Base of a wheeled service robot, 85 kg; 20 a year, indoors. Datum midway between the wheels: (x sideways; y rearward).

- Covers: outline x ±205, y −267 to 345, rear corners cut 35. M4 screws (±191.5; −165/−50/120/270), (±145; 332).
- Steel tube frame, welded on top.
- Four rigid drives below: M5 screws (±172/±213; ±192/±212), up to 400 N each. Leads: 36 holes (0; ±202).
- Battery on top: 260 x 200, 8.6 kg, centre (0; −22). Clamps M4 (±146; −47/3).
- Mast: M8 (±40; 185/215).
- Castors below: M5 (±77/±123; 340/370).
- Chin: edge through (±205; −267), (±176; −319), (±130; −358), (0; −386). Screws 3.5 (±75; −277), (±40; −350).
- Bumper: M4 (91/−117; −278), (117/−91; −258); M3 (±33/±57; −302); M6 (0/±70; −351).
- Switch panel: M4 (−126; −226/−170).
- Two boards: posts 74 x 54 about (105; −195/150).

The frame is welded on and the drives are rigid, so the plate must weld well and hold four wheel seats in one plane. I choose S235, 4 thick, laser-cut. At that thickness M3 to M6 threads go straight into the plate, and the bumper, clamps and castors need no loose nuts.

The outer drive screws lie beyond the covers. Ears 66 wide run out to x ±226 and leave 13 from hole centre to edge. Two tail ears, 68 x 52, carry the castors' rear screws behind the covers and leave 11.

Under the battery the plate has little to do. Two windows of 244 x 84 save 2 x 244 x 84 x 4 x 7.85e-6 = 1.3 kg. The battery closes them: it rests on a rim 8 wide all round and on a 16 wide runner between them. The windows' corners have a radius of 10.

The part in build123d (millimetres):

```python
"""Floor plate. z is up from the ground, and the plate's underside lies at 110; +x is the robot's left."""

from build123d import *

UP = (0, 0, 1)
SIDES = (1, -1)
CUT = Mode.SUBTRACT
CLEAR = {3: 3.4, 4: 4.5, 5: 5.5, 6: 6.6, 8: 9}  # clearance holes, ISO 273 medium
CLINCH_HOLE = {3: 4.2, 4: 5.4}
SHEET = 1.5
AXLE_Y = 202
BLOCK_X = 162
BLOCK_BOLTS = [(z, y) for z in (10, 51) for y in (-10, 10)]
HALF, BASE_FRONT, BASE_REAR, CORNER = 205, -267, 345, 35
FLOOR_Z = 110
FLOOR_T = 4
EAR_X, EAR_W = 226, 66
TUBE = 20
COVER_GAP = 2  # round the side covers, for the welded frame's scatter, its beads and two coats
RAIL_X = HALF - SHEET - COVER_GAP - TUBE / 2
SIDE_SCREW_Y = (-165, -50, 120, 270)
BACK_SCREW_X = 145
BACK_SCREW_Y = BASE_REAR - 13
CASTOR_X = 100
CASTOR_Y = 355
CASTOR_HOLES = (46, 30)
CASTOR_EAR = (68, 52)
GROMMET = 36
BATTERY = (260, 200, 150)
BATTERY_Y = -22
BATTERY_LEDGE, BATTERY_RUNNER, FLOOR_WINDOW_R = 8, 16, 10  # the battery closes two windows in the floor plate; it rests on their rim and on the runner between them
CLAMP_W = 80
CLAMP_SCREW_X = 146
PANEL_X = -140
PANEL_Y = -198
PANEL_W = 80
DRIVER, DRIVER_AT = (84, 64), [(105, -195), (105, 150)]
BOARD_INSET = 5
CHIN_FRONT = -386
CHIN_KINK = (130, -358)
CHIN_CHEEK = (176, -319)
CHIN_BOSSES = [(s * x, y) for x, y in ((75, -277), (40, -350)) for s in SIDES]
GUIDE_X = 104
GUIDE_Y = -286
GUIDE_BOLTS = ((-13, 8), (13, 28))
SKID_SCREWS = [(70 * k, -351) for k in (-1, 0, 1)]
SWITCH_X = 45
SWITCH_Y = -308
SWITCH_HOLES = 24
MAST_Y = 200
PROFILE = 30
UPRIGHT_X = 40


def at(point, way=UP, across=None):
    """A place whose z points along way."""
    return Plane(point, x_dir=across, z_dir=way).location


def corners(w, h, z=0):
    return [(a * w / 2, b * h / 2, z) for a in SIDES for b in SIDES]


def rods(points, way, d, length, mode=Mode.ADD):
    with Locations(*[at(p, way) for p in points]):
        Cylinder(d / 2, length, align=(Align.CENTER, Align.CENTER, Align.MIN), mode=mode)


def holes(points, way, d, depth):
    rods(points, way, d, depth, CUT)


def outline(plane, points, radius=0):
    with BuildSketch(plane) as sketch:
        with BuildLine():
            Polyline(*points, close=True)
        make_face()
        if radius:
            fillet(sketch.vertices(), radius)
    return sketch.sketch


def pad(plane, w, h, radius, centres=((0, 0),)):
    with BuildSketch(plane) as sketch:
        with Locations(*centres):
            if 2 * radius >= min(w, h):
                SlotOverall(max(w, h), min(w, h), rotation=90 * (h > w))
            else:
                RectangleRounded(w, h, radius)
    return sketch.sketch


def closed(edges, z):
    """The face that a chord closes across the open ends of these edges."""
    return Pos(0, 0, z) * Face(Wire([*edges, Edge.make_line(edges[-1] @ 1, edges[0] @ 0)]))


WHEELS = {"front left": (1, -1), "front right": (-1, -1), "rear left": (1, 1), "rear right": (-1, 1)}
BLOCK_SCREWS = [(sx * (BLOCK_X + z), sy * AXLE_Y + y) for sx, sy in WHEELS.values() for z, y in BLOCK_BOLTS]
SIDE_SCREWS = [(s * RAIL_X, y) for s in SIDES for y in SIDE_SCREW_Y]
BACK_SCREWS = [(s * BACK_SCREW_X, BACK_SCREW_Y) for s in SIDES]
MAST_CORES = [(s * UPRIGHT_X, MAST_Y + t * PROFILE / 2) for s in SIDES for t in SIDES]
GUIDE_SCREWS = [(s * GUIDE_X + x, GUIDE_Y + y) for s in SIDES for x, y in GUIDE_BOLTS]
SWITCH_SCREWS = [(s * SWITCH_X + t * SWITCH_HOLES / 2, SWITCH_Y + 6) for s in SIDES for t in SIDES]
PANEL_SCREWS = [(PANEL_X + 14, PANEL_Y + s * (PANEL_W / 2 - 12)) for s in SIDES]
CLAMP_SCREWS = [(s * CLAMP_SCREW_X, BATTERY_Y + t * (CLAMP_W / 2 - 15)) for s in SIDES for t in SIDES]
CASTORS = [(s * CASTOR_X, CASTOR_Y) for s in SIDES]
CASTOR_SCREWS = [(a + x, b + y) for a, b in CASTORS for x, y, _ in corners(*CASTOR_HOLES)]


def board_holes(size, centre=(0, 0)):
    return [(centre[0] + x, centre[1] + y) for x, y, _ in corners(size[0] - 2 * BOARD_INSET, size[1] - 2 * BOARD_INSET)]


DRIVER_POSTS = [p for centre in DRIVER_AT for p in board_holes(DRIVER, centre)]


def level(points, z):
    return [(x, y, z) for x, y in points]


def chin_plan(z, inset=0):
    """Two cheeks and a flatter front."""
    end, cheek, kink = (HALF - inset * 1.1, BASE_FRONT), (CHIN_CHEEK[0] - inset * 0.8, CHIN_CHEEK[1] + inset * 0.6), (CHIN_KINK[0] - inset * 0.5, CHIN_KINK[1] + inset * 0.9)
    other = lambda p: (-p[0], p[1])
    return closed([Edge.make_three_point_arc(other(end), other(cheek), other(kink)), Edge.make_three_point_arc(other(kink), (0, CHIN_FRONT + inset), kink), Edge.make_three_point_arc(kink, cheek, end)], z)


def base_plan(z, front):
    side = [(HALF, front), (HALF, BASE_REAR - CORNER), (HALF - CORNER, BASE_REAR)]
    return outline(Plane.XY.offset(z), side + [(-x, y) for x, y in side[::-1]])


long, wide = BATTERY[0] - 2 * BATTERY_LEDGE, (BATTERY[1] - BATTERY_RUNNER) / 2 - BATTERY_LEDGE
with BuildPart() as part:
    extrude(base_plan(FLOOR_Z, BASE_FRONT), FLOOR_T, dir=UP)
    extrude(chin_plan(FLOOR_Z), FLOOR_T, dir=UP)
    extrude(pad(Plane.XY.offset(FLOOR_Z), 2 * EAR_X, EAR_W, 4, [(0, -AXLE_Y), (0, AXLE_Y)]), FLOOR_T)
    extrude(pad(Plane.XY.offset(FLOOR_Z), *CASTOR_EAR, 4, CASTORS), FLOOR_T)
    extrude(pad(Plane.XY.offset(FLOOR_Z), long, wide, FLOOR_WINDOW_R, [(0, BATTERY_Y + s * (BATTERY_RUNNER + wide) / 2) for s in SIDES]), FLOOR_T, mode=CUT)
    for points, d in ((BLOCK_SCREWS, CLEAR[5]), (SIDE_SCREWS + BACK_SCREWS, CLEAR[4]), (CHIN_BOSSES, 4), (MAST_CORES, CLEAR[8]), (DRIVER_POSTS, CLINCH_HOLE[3]), (CASTOR_SCREWS, 5),
                      ([(0, -AXLE_Y), (0, AXLE_Y)], GROMMET), (GUIDE_SCREWS + PANEL_SCREWS + CLAMP_SCREWS, 4), (SWITCH_SCREWS, 3), (SKID_SCREWS, 6)):
        holes(level(points, FLOOR_Z), UP, d, FLOOR_T)

result = part.part
```
